Positions run along the shaft from the inner face of one gearbox wall; the other wall is at 17 mm.

- Job: take the torque of a gear wheel and pass it on, 43:12 slower, in a rover's axle gearbox.
- Bearings: 623 (3 x 10 x 4 mm), at -4 to 0 and 17 to 21 mm. The shaft must slide through them by hand.
- Gear wheel driving it: 43 teeth, module 0.8, at 1.0 to 5.5 mm, with a 4.05 mm square bore. A loose sleeve, bore 4 mm and 0.9 mm long, fills the space to the bearing.
- Driven wheel: 43 teeth, module 0.8, 20 degrees, shift -0.3, at 6 to 10 mm, 22 mm away.
- A larger gear leaves 4 mm of radius free at 11 to 16 mm.
- Torque 0.4 N m at stall; about 3000 rpm; grease.
- 100 a year.

A centre distance of 22 mm at module 0.8 means 55 teeth together, so this shaft has 12. So few teeth are undercut unless they are shifted by at least 0.298; I take +0.3, which also balances the wheel's -0.3.

The teeth are cut into the shaft itself, 5 mm wide, half a millimetre past the wheel on each side. Their end face at 5.5 mm is the shoulder for the driving wheel. That wheel sits on a milled 4 mm square, and the sleeve keeps it there, on a seat of 3.9 mm.

At stall the teeth push with 0.4/0.0048 = 83 N. With the driving wheel's 23 N, the nearer bearing takes about 61 N, which bends the 3 mm journal at its shoulder to some 50 MPa. The teeth need a hard skin more than the shaft needs strength, so it is 16MnCr5: turned, hobbed, case-hardened, and ground on the journals to 2.995 mm. Each shoulder has 0.1 mm of play.

The model, in FreeCAD:

```python
"""First lay shaft."""

import math
import FreeCAD as App
import Part
from FreeCAD import Vector

LEAD_IN = 0.3
SLIP = 0.005
LAY_BEARING = (3, 10, 4)
MODULE, SHIFT, BACKLASH = 0.8, 0.3, 0.08
LAY_TEETH = 12


def polar(start, length, angle):
    return Vector(start[0] + length * math.cos(math.radians(angle)), start[1] + length * math.sin(math.radians(angle)), 0)


ROOM_Y = 14
FLOOR_Y = 31
SECOND_PLANE = 20
WHEEL_FACE = 4
WHEEL_HUB = 0.5
SQUARE = 4
SHAFT_D = 5
SLEEVE_SEAT = 3.9


def half_section(points):
    """A section (radius, z) to revolve about z."""
    corners = [Vector(r, 0, z) for r, z in points]
    return Part.Face(Part.makePolygon(corners + corners[:1]))


def tip_d(teeth, shift):
    return MODULE * (teeth + 2 + 2 * shift)


def gear_outline(teeth, shift):
    """Involute teeth of 20 degrees, the first on +x."""
    angle, pitch_r = math.radians(20), MODULE * teeth / 2
    base_r, root_r, tip_r = pitch_r * math.cos(angle), pitch_r - MODULE * (1.25 - shift), tip_d(teeth, shift) / 2
    thick = MODULE * (math.pi / 2 + 2 * shift * math.tan(angle)) - BACKLASH

    def half(r):
        roll = math.acos(min(1, base_r / r))
        return math.degrees(thick / 2 / pitch_r + math.tan(angle) - angle - math.tan(roll) + roll)

    low, edges = max(base_r, root_r + 0.2), []
    flank = [(r, half(r)) for r in (low, (low + tip_r) / 2, tip_r)]
    foot = half(low) + math.degrees(0.1 / root_r)
    for k in range(teeth):
        turn = 360 * k / teeth
        rise, fall = ([polar((0, 0), r, turn + side * a) for r, a in flank[::-side]] for side in (-1, 1))
        start, end, after = (polar((0, 0), root_r, turn + a) for a in (-foot, foot, 360 / teeth - foot))
        edges += [Part.LineSegment(start, rise[0]), Part.Arc(*rise), Part.LineSegment(rise[2], fall[0])]
        edges += [Part.Arc(*fall), Part.LineSegment(fall[2], end), Part.LineSegment(end, after)]
    return Part.Face(Part.Wire([e.toShape() for e in edges]))


def cut_square(shaft, side, start, width):
    """Mills the shaft down to a square, between two heights."""
    waste = Part.makeCylinder(SHAFT_D, width, Vector(0, 0, start))
    waste = waste.cut(Part.makeBox(side, side, width, Vector(-side / 2, -side / 2, start)))
    return shaft.cut(waste)


ROOM_W, END_PLAY = FLOOR_Y - ROOM_Y, 0.1
FIRST_TEETH = (SECOND_PLANE - 0.5 - ROOM_Y, WHEEL_FACE + 1)  # start, width
LAY_JOURNAL = LAY_BEARING[0] - SLIP


def wheel_seat(start):
    """Where the gear wheel begins, on a lay shaft whose teeth begin at start. The square begins END_PLAY further on."""
    return start - WHEEL_FACE - WHEEL_HUB


def lay_shaft_section(start):
    r, journal, end, seat = SHAFT_D / 2, LAY_JOURNAL / 2, LAY_BEARING[2], wheel_seat(start) + END_PLAY
    return [(0, -end), (journal - LEAD_IN, -end), (journal, LEAD_IN - end), (journal, END_PLAY),
            (SLEEVE_SEAT / 2, END_PLAY), (SLEEVE_SEAT / 2, seat), (r, seat), (r, ROOM_W - END_PLAY),
            (journal, ROOM_W - END_PLAY), (journal, ROOM_W + end - LEAD_IN), (journal - LEAD_IN, ROOM_W + end), (0, ROOM_W + end)]


def lay_shaft(start, width):
    shaft = half_section(lay_shaft_section(start)).revolve(Vector(0, 0, 0), Vector(0, 0, 1), 360)
    shaft = cut_square(shaft, SQUARE, 0, start)
    teeth = gear_outline(LAY_TEETH, SHIFT).extrude(Vector(0, 0, width)).translated(Vector(0, 0, start))
    return shaft.fuse(teeth).removeSplitter()


result = lay_shaft(*FIRST_TEETH)
Part.show(result)
```
